The centre frame of a tracked dredging robot needs a side member on each hand. It ties a track unit to the hull and holds one end of a 30 kg counterweight. Measure x rearward from the hull lid's front edge and z up from the ground.

- Track unit, outside: M12 threads at x 65 and 358, each at z 82 and 118.
- Two 60 mm square cross members, inside: centred at x 115 and 230, z 110.
- Hull: its floor rests at z 290. M10 threads in its rails at x 110, 255, 400 and 545, z 275.
- Counterweight, inside: M12 threads at x 631 and 681, z 257.
- Track motors and their hose ends cross the frame between x 440 and 600, up to z 185.

One track may carry the whole machine, 3.9 kN, and pulls with up to 3.5 kN. It works in muddy water. We need 80 a year.

Every neighbour meets a flat side or the straight top edge, so a single plate does the job: 8 mm S235, laser cut, with all holes cut in the same run. At 80 a year that needs no tooling.

The lower edge is at z 62 in front, where the track bolts and cross members are. Behind x 400 it climbs to z 225 and passes over the motors. What remains is a tail 65 mm deep that carries the counterweight. Half of its 30 kg, 216 mm behind the step, bends the tail with 147 N × 216 mm / 5,630 mm³ = 6 MPa, even if the hull gives no help.

The top edge is straight, for the hull's floor to rest on. A window between the cross members and the hull screws saves about 1 kg. Holes are 13.5 mm for M12 and 11 mm for M10, which gives the welded neighbours some play. The outer edges are broken 0.3 mm for the hands, and the plate is painted with its weldment. The window is 70 mm high and takes a hand too, and the laser would leave its edges sharp, so they are also broken 0.3 mm, on both faces.

The model, in OpenSCAD:

```openscad
// Frame side.

$fn = 96;

CLEAR_10 = 11;  // ISO 273 medium
CLEAR_12 = 13.5;
EDGE_BREAK = 0.3;  // x 45 degrees, on the outer edges and the window's, which a hand meets; the plate is too large for the tumbler
PAD_XS = [65, 358];
PAD_BOLT_ZS = [82, 118];
FRAME_T = 8;
RAIL_H = 30;
RAIL_BOLT_XS = [110, 255, 400, 545];
WEIGHT_XS = [606, 706];
WEIGHT_SCREWS = [[631, 257], [681, 257]];
FLOOR_Z = 290;
eps = 0.01;

top = FLOOR_Z;
tail = WEIGHT_XS[1] - 6;

SIDE = [[25, 62, 15], [400, 62, 15], [440, 225, 30], [tail, 225, 10], [tail, top, 3], [25, top, 3]];
WINDOW = [[110, 165, 15], [350, 165, 15], [365, 235, 15], [110, 235, 15]];

function xy(c) = [c[0], c[1]];
function unit(v) = v / norm(v);

// The arc at one corner, its outline moved outwards by grow.
function corner_arc(before, corner, after, grow) =
    let (
        here = xy(corner),
        r = corner[2],
        along = unit(here - xy(before)),
        on = unit(xy(after) - here),
        turn = atan2(along[0] * on[1] - along[1] * on[0], along * on),
        side = sign(turn),
        centre = here + unit(on - along) * r / cos(turn / 2),
        start = atan2(along[1], along[0]) - 90 * side,
        steps = ceil($fn * abs(turn) / 360)
    )
    [for (i = [0:steps])
        let (a = start + turn * i / steps)
        centre + (r + side * grow) * [cos(a), sin(a)]];

// Points through corners [x, y, radius], counterclockwise.
function outline(corners, grow = 0) =
    let (n = len(corners))
    [for (k = [0:n - 1])
        each corner_arc(corners[(k + n - 1) % n], corners[k], corners[(k + 1) % n], grow)];

// A solid through the outline at each level [z, grow], from the bottom up.
module layered(corners, levels) {
    n = len(outline(corners));
    last = len(levels) - 1;
    polyhedron(
        points = [for (l = levels) for (p = outline(corners, l[1])) [p[0], p[1], l[0]]],
        faces = concat(
            [[for (i = [0:n - 1]) i]],
            [for (k = [0:last - 1]) for (i = [0:n - 1])
                let (j = (i + 1) % n, low = k * n, high = low + n)
                each [[low + i, high + i, high + j], [low + i, high + j, low + j]]],
            [[for (i = [n - 1:-1:0]) last * n + i]]
        ),
        convexity = 6
    );
}

module hole(d) {
    cylinder(d = d, h = FRAME_T + 2 * eps, center = true);
}

module frame_side() {
    half = FRAME_T / 2;
    land = half - EDGE_BREAK;
    difference() {
        layered(SIDE, [[-half, -EDGE_BREAK], [-land, 0], [land, 0], [half, -EDGE_BREAK]]);
        layered(WINDOW, [
            [-half - eps, EDGE_BREAK + eps], [-land, 0],
            [land, 0], [half + eps, EDGE_BREAK + eps]
        ]);
        for (x = PAD_XS, z = PAD_BOLT_ZS)
            translate([x, z, 0]) hole(CLEAR_12);
        for (p = WEIGHT_SCREWS)
            translate([p[0], p[1], 0]) hole(CLEAR_12);
        for (x = RAIL_BOLT_XS)
            translate([x, FLOOR_Z - RAIL_H / 2, 0]) hole(CLEAR_10);
    }
}

rotate([90, 0, 0]) frame_side();
```
